In the thin left tail of a foam aircraft body, this bracket holds a servo on a control surface's hinge line and guides the 5 mm drive shaft, in two 6.5 mm bushes, 6 mm long up to their 6.8 mm barbs, out through the body's side. Measured from where the hinge line leaves the body (s outward, t aft, the line swept 26.7 degrees and 38 mm above the belly), the servo's top face is at s = -24, its 23 x 9 mm case spans t = -17.5 to 5.5, and its two screw holes are at t = 8 and -20, in lugs that seat at s = -29; the shaft's 7 mm hub, on the servo's spline, ends at s = -15.3; the space inside lies between heights 31 and 42.5 mm, and the rotating surface begins at s = 12. One M3 screw into the belly is available at s = -10, t = 17, beside a 5 mm deep pocket reaching forward to t = 3; a stalled servo reacts with 0.25 N m, and 300 are needed a year.

Servo, shaft and surface must share one axis, so a single piece holds the servo and both shaft bushes. The shape follows a swept line inside a level space and is needed in small numbers, so it is printed in PA12 powder. The 6.5 mm bush seats are then reamed in line.

The bushes go in at s = -14 and s = 10, as far apart as the space allows. A 7.2 mm chamber between the seats lets their barbs spring out. Outside the body the frame becomes a round-nosed block, 10 mm long, which stops 2 mm short of the moving surface.

Stalled torque puts 0.25 / 0.028 = 9 N on each servo screw, and two 6 mm deep pilots take that. The frame is 11.5 mm high, so the closed body holds it above and below. A 4 mm ear takes the M3 screw, and a heel under it drops 4.5 mm into the pocket, so one screw is enough to keep the frame from turning.

CAD program (CadQuery, mm):

```python
"""Left servo frame, in its place in the aircraft: x outward from the body's middle, y aft, z up from the belly.

The hinge line leaves the body, where s and t are 0, at HINGE_ROOT: (69, 292, 38)."""

import math
import cadquery as cq

POD_HALF = 69
SEAM_Z = 31
BLOCK = (10, 16)
BLOCK_R = 2
BLOCK_T = 5
M3_HOLE = 3.4
ROOT_X = POD_HALF
TIP_X = 496
HINGE_ROOT, HINGE_TIP = cq.Vector(ROOT_X, 292, 38), cq.Vector(TIP_X, 506.5, 43.3)
BLOCK_END = 10
BLACK_R = 4.5
BLACK_TE = 25
BLACK_TE_Z = (3, -0.8)
BLACK_CORNER = 2
SERVO_S = -24
SERVO_LONG = 23
SERVO_REAR = 5.5
SERVO_TAB = 5
SERVO_HOLES = 28
SERVO_BOSS = 1
FRAME_IN, FRAME_TOP_Z, FRAME_SCREW, EAR_T, EAR_REACH = -14, 42.5, (-10, 17), 4, 6
SHAFT_HUB_D = 7
BUSH_D = 6.5
BUSH_LONG = 6
BARB_ROOM_D = 7.2
SERVO_PILOT = (1.8, 6)
SWEEP = math.atan2(HINGE_TIP.y - HINGE_ROOT.y, HINGE_TIP.x - HINGE_ROOT.x)
SERVO_SCREWS_T = [SERVO_REAR - SERVO_LONG / 2 + k * SERVO_HOLES / 2 for k in (1, -1)]

ALONG = (HINGE_TIP - HINGE_ROOT).normalized()
AFT = cq.Vector(-math.sin(SWEEP), math.cos(SWEEP), 0)
HINGE = cq.Plane(origin=HINGE_ROOT, xDir=ALONG, normal=ALONG.cross(AFT))
SECTION = cq.Plane(origin=HINGE_ROOT, xDir=AFT, normal=ALONG)  # across the hinge line


def ear_place(z):
    """The servo frame's screw at height z: x along the hinge in plan, y aft."""
    screw = HINGE.toWorldCoords(FRAME_SCREW)
    return cq.Workplane(cq.Plane(
        origin=(screw.x, screw.y, z),
        xDir=(math.cos(SWEEP), math.sin(SWEEP), 0),
        normal=(0, 0, 1),
    ))


def polar(radius, degrees):
    return radius * math.cos(math.radians(degrees)), radius * math.sin(math.radians(degrees))


def drilled(s, t, across, deep):
    """A blind hole with its drill point, along the hinge from (s, t)."""
    point = across / 2 / math.tan(math.radians(59))
    return (
        cq.Workplane(HINGE)
        .center(s, t)
        .polyline([(-1, 0), (-1, across / 2), (deep, across / 2), (deep + point, 0)])
        .close()
        .revolve(360, (0, 0, 0), (1, 0, 0))
    )


def black_section(s_from, s_to):
    """The round-nosed trailing-edge section of the bearing block, its inner rear corner bevelled, in the hinge's coordinates."""
    top, bottom = polar(BLACK_R, 82), polar(BLACK_R, -84)
    corner = (
        cq.Workplane(HINGE)
        .polyline([(s_from, BLACK_TE), (s_from, BLACK_TE - 2 * BLACK_CORNER), (s_from + BLACK_CORNER, BLACK_TE)])
        .close()
        .extrude(BLACK_R, both=True)
    )
    return (
        cq.Workplane(SECTION)
        .workplane(offset=s_from)
        .moveTo(*top)
        .threePointArc((-BLACK_R, 0), bottom)
        .lineTo(BLACK_TE, BLACK_TE_Z[1])
        .lineTo(BLACK_TE, BLACK_TE_Z[0])
        .close()
        .extrude(s_to - s_from)
        .cut(corner)
    )


def make_left_servo_frame():
    """Carries the servo inside the pod, screwed to the belly by an ear, and ends outside it in the bearing block beside the elevon."""
    rear, front = SERVO_SCREWS_T
    seat, face = SERVO_S - SERVO_TAB, SERVO_S + SERVO_BOSS + 0.6
    hub = SHAFT_HUB_D / 2 + 1.2
    plan = [(0, BLACK_R), (FRAME_IN + 3, BLACK_R), (FRAME_IN - 6.5, rear + 3.3), (seat, rear + 3.3), (seat, SERVO_REAR + 0.3), (FRAME_IN - 3, SERVO_REAR + 0.3),
            (FRAME_IN, hub - 0.5), (FRAME_IN, -hub + 0.5), (FRAME_IN - 3, -hub - 1), (face, SERVO_REAR - SERVO_LONG + 2), (face, SERVO_REAR - SERVO_LONG - 0.3),
            (seat, SERVO_REAR - SERVO_LONG - 0.3), (seat, front - 3.3), (SERVO_S + 3.3, front - 3.3), (FRAME_IN + 4, -BLACK_R), (0, -BLACK_R)]
    room = cq.Workplane("XY", origin=(ROOT_X, HINGE_ROOT.y, SEAM_Z)).box(
        200, 200, FRAME_TOP_Z - SEAM_Z, centered=(True, True, False)
    )
    part = cq.Workplane(HINGE).polyline(plan).close().extrude(10, both=True).intersect(room)
    part = part.union(black_section(0, BLOCK_END))

    bore = cq.Workplane(SECTION).workplane(offset=FRAME_IN).circle(BUSH_D / 2).extrude(BLOCK_END - FRAME_IN)
    # chamber for the bushes' barbs
    chamber = (
        cq.Workplane(SECTION)
        .workplane(offset=FRAME_IN + BUSH_LONG - 0.3)
        .circle(BARB_ROOM_D / 2)
        .extrude(BLOCK_END - FRAME_IN - 2 * (BUSH_LONG - 0.3))
    )
    part = part.cut(bore).cut(chamber)
    for t in (rear, front):
        part = part.cut(drilled(seat, t, *SERVO_PILOT))

    # the ear reaches forward from its screw to the frame
    ear = (
        ear_place(SEAM_Z)
        .center(0, -EAR_REACH / 2)
        .rect(BLOCK[0], BLOCK[1] + EAR_REACH)
        .extrude(EAR_T)
        .edges("|Z")
        .fillet(BLOCK_R)
    )
    # a heel in the belly's pocket clocks it
    heel = (
        ear_place(SEAM_Z)
        .center(0, -(BLOCK[1] + EAR_REACH) / 2 - 0.15)
        .rect(BLOCK[0], EAR_REACH - 0.3)
        .extrude(0.5 - BLOCK_T)
        .edges("|Z")
        .fillet(BLOCK_R)
    )
    screw_hole = ear_place(SEAM_Z).circle(M3_HOLE / 2 + 0.15).extrude(EAR_T)
    return part.union(ear).union(heel).cut(screw_hole)


result = make_left_servo_frame()
```
